A moulded switch stands on two of these supports inside a steel busway unit, with live leads running beneath. Take the middle of the support's upper face as datum, y across the box and z up.

- The switch base lies flat on the support and takes M4 screws from above at y ±84.
- The box floor is at z -29.5 and its side walls are at y ±115.5.
- Under one of the two supports pass three insulated leads, about 6 mm thick, at y 0 and ±50, with their centres about 11 mm below the datum.
- Lengthwise, a neighbouring insulator, fitted later from above, begins 11 mm from the centre line of one support.
- Pressing in a fuse with 100 N loads the switch beyond the supports. At worst 91 N comes down at one screw.

The air is dry indoor air. Two go into each unit, so 6,000 a year, and there are no large press tools.

The switch has to stand 29.5 mm clear of the floor with open space below, so the support is a bridge: one strip of 2 mm DC01 steel, laser cut, folded four times and coated with the box. Folding needs no tool of its own.

The strip is 20 mm wide, so the insulator passes it with 1 mm to spare. Its legs stand at y ±94, well outside the leads. The feet turn outwards to y ±111, 4.5 mm short of the box walls, where spot-welding electrodes can reach them.

The screw holes are 6 mm, to centre the collars of M4 weld nuts on the underside. Each leg is only 10 mm outside its screw. That leaves room for the nut and keeps the lever short: 91 x 10 / (20 x 2² / 6) = 68 MPa at the leg.

The long middle of the strip is flexible by itself. It relies on the switch base, which lies on it, to share any load between the screws.

The part in FreeCAD (millimetres):

```python
"""Switch bridge."""

import FreeCAD as App
import Part
from FreeCAD import Vector

SKIN, PLATE = 1.5, 2  # sheet of the box floor; sheet of this support
M4_COLLAR = 6
BACK = 25
FLOOR = BACK + SKIN
DECK = 56
BRIDGE_Y = 84

span = BRIDGE_Y

leg, foot = span + 10, FLOOR - DECK + PLATE / 2
t = PLATE / 2
half = [
    (leg + t, 0),
    (leg + t, foot + t),
    (leg + 17, foot + t),
    (leg + 17, foot - t),
    (leg - t, foot - t),
    (leg - t, -PLATE),
]
outline = half + [(-y, z) for y, z in reversed(half)]
points = [Vector(-10, y, z) for y, z in outline]
section = Part.Face(Part.makePolygon(points + points[:1]))
p = section.extrude(Vector(20, 0, 0))

# inside of the bends, then outside
for corners, r in [
    ([half[1], half[5]], PLATE),
    ([half[0], half[4]], 2 * PLATE),
]:
    edges = [
        e for e in p.Edges
        if any(
            Vector(0, abs(y), z).distanceToPoint(
                Vector(e.CenterOfMass.x, abs(e.CenterOfMass.y), e.CenterOfMass.z)
            ) < 1e-4
            for y, z in corners
        )
    ]
    p = p.makeFillet(r, edges)

for y in (-span, span):
    p = p.cut(Part.makeCylinder(M4_COLLAR / 2, PLATE + 2, Vector(0, y, -PLATE - 1)))

result = p
Part.show(result)
```
